Each wheel of a pool cleaner turns on a pin held in a castor. Positions are measured along the axle from the wheel's mid-plane.

- Wheel hub: from -18.7 to +18.7 mm, with a bore of 8.3 mm at its narrowest.
- Castor, one side: an 8.1 mm hole from -19.7 to -28 mm.
- Castor, other side: a 6.7 mm hole from +19.7 to +30 mm.
- Both holes end in recesses 16 mm wide, 4 mm deep at the first and 6 mm at the second. Nothing may stick out of them.
- The pin goes in from the -28 side by a push, without tools or loose fasteners, and can be released again with pliers.
- Worst load: 40 N on one wheel, when the cleaner is set down hard.
- It runs wet in chlorinated water, with no grease.

We need 600,000 a year.

A push fit that can be released calls for a springy pin that also slides well: acetal, injection moulded.

- **Shaft:** 8 mm, stepping down to 6.6 mm for the smaller hole.
- **Head:** 11.2 mm across and 2 mm thick, inside its recess.
- **Tip:** split by a 3.2 mm slot into two prongs about 15 mm long and 1.7 mm thick. Their barbs, 10 mm from the root, span 7.9 mm, so each prong bends in by up to 0.8 mm to pass the 6.7 mm hole, a strain of about 2.4%. They spring out 0.1 mm beyond the hole, where pliers pinch them to let the pin go. The prongs' ends set the slot's width, as they lie 5 mm beyond the barbs and come in further. When the pin is pushed in, that is 0.8 × (1 + 1.5 × 5/10) = 1.4 mm each, 2.8 mm together; when pliers squeeze the very ends, it is 0.8 × 2 × 15³ / (10² × (3 × 15 - 10)) = 1.54 mm each, 3.1 mm together. In a 2 mm slot they would meet while the barbs still catch by about 0.2 mm a side: the pin would go in only by force, and pliers couldn't free it.
- **Flutes:** a groove 2.4 mm wide on two sides leaves a web 2.2 mm thick, so the shaft has no thick core to sink. With 40 N spread over the hub, bending is about 200 N mm / 26 mm³ = 8 MPa.
- **Moulding:** it lies along the parting plane and is gated in the head. The tip is flattened to 4.6 mm.

The model, in build123d:

```python
"""Axle pin."""

import functools
import math
from build123d import *

HUB_HALF, AXLE_D, AXLE_NECK = 18.7, 8, 6.6
AXLE_HEAD_X = 28
AXLE_TIP_X = 30
SIGNS = (1, -1)


def tan(degrees):
    return math.tan(math.radians(degrees))


def at_z(z):
    return Plane.XY.offset(z)


def outline(points, plane=Plane.XY):
    """A face through corners (u, v), or (u, v, radius) where they are rounded."""
    if sum(a[0] * b[1] - b[0] * a[1] for a, b in zip(points, [*points[1:], points[0]])) < 0:
        points = points[::-1]
    face = Face(Wire.make_polygon([(p[0], p[1], 0) for p in points]))
    for u, v, radius in (p for p in points if len(p) == 3):
        face = face.fillet_2d(radius, [face.vertices().sort_by_distance((u, v, 0))[0]])
    return plane * face


def oblong(u0, u1, v0, v1, plane=Plane.XY, radius=None):
    corner = (radius,) if radius else ()
    return outline([(u0, v0, *corner), (u1, v0, *corner), (u1, v1, *corner), (u0, v1, *corner)], plane)


def block(x0, x1, y0, y1, z0, z1):
    return Solid.make_box(abs(x1 - x0), abs(y1 - y0), abs(z1 - z0), Plane((min(x0, x1), min(y0, y1), min(z0, z1))))


def blend(*faces):
    """A ruled solid through like outlines."""
    return Solid.make_loft([f.outer_wire() for f in faces], ruled=True)


def turned(points, axis=Axis.Z):
    """A solid of revolution from (radius, place along the axis)."""
    return Plane(axis.position, z_dir=axis.direction) * Solid.revolve(outline(points, Plane.XZ), 360, Axis.Z)


def rib(x0, x1, y0, y1, root, tip, draft=0.6):
    """A drafted upright rib: its sizes hold at the tip, and it grows toward its root."""
    g = abs(tip - root) * tan(draft)
    return blend(oblong(x0 - g, x1 + g, y0 - g, y1 + g, at_z(root)), oblong(x0, x1, y0, y1, at_z(tip)))


@functools.cache
def make_axle_pin():
    """Along X, fluted, with a split tip that snaps through the castor's smaller hole."""
    r, neck, head, barb = AXLE_D / 2, AXLE_NECK / 2, -AXLE_HEAD_X, AXLE_TIP_X + 0.1
    with BuildPart() as axle:
        add(turned([(0, head - 2), (5.6, head - 2), (5.6, head), (r, head), (r, HUB_HALF - 0.6), (neck, HUB_HALF + 0.2), (neck, barb), (r - 0.05, barb), (r - 0.05, barb + 1.2), (neck - 0.7, barb + 5), (0, barb + 5)], Axis.X))
        add([block(AXLE_TIP_X, 40, -5, 5, way * 2.3, way * 5) for way in SIGNS], mode=Mode.SUBTRACT)
        add([rib(HUB_HALF + 1.5, 40, -1.6, 1.6, way * 5, 0, 1) for way in SIGNS], mode=Mode.SUBTRACT)  # the prongs' ends close by up to 3.1
        add([rib(head + 1, HUB_HALF - 1.5, -1.2, 1.2, way * 5, way * 1.1, 2) for way in SIGNS], mode=Mode.SUBTRACT)
    return axle.part


result = make_axle_pin()
```
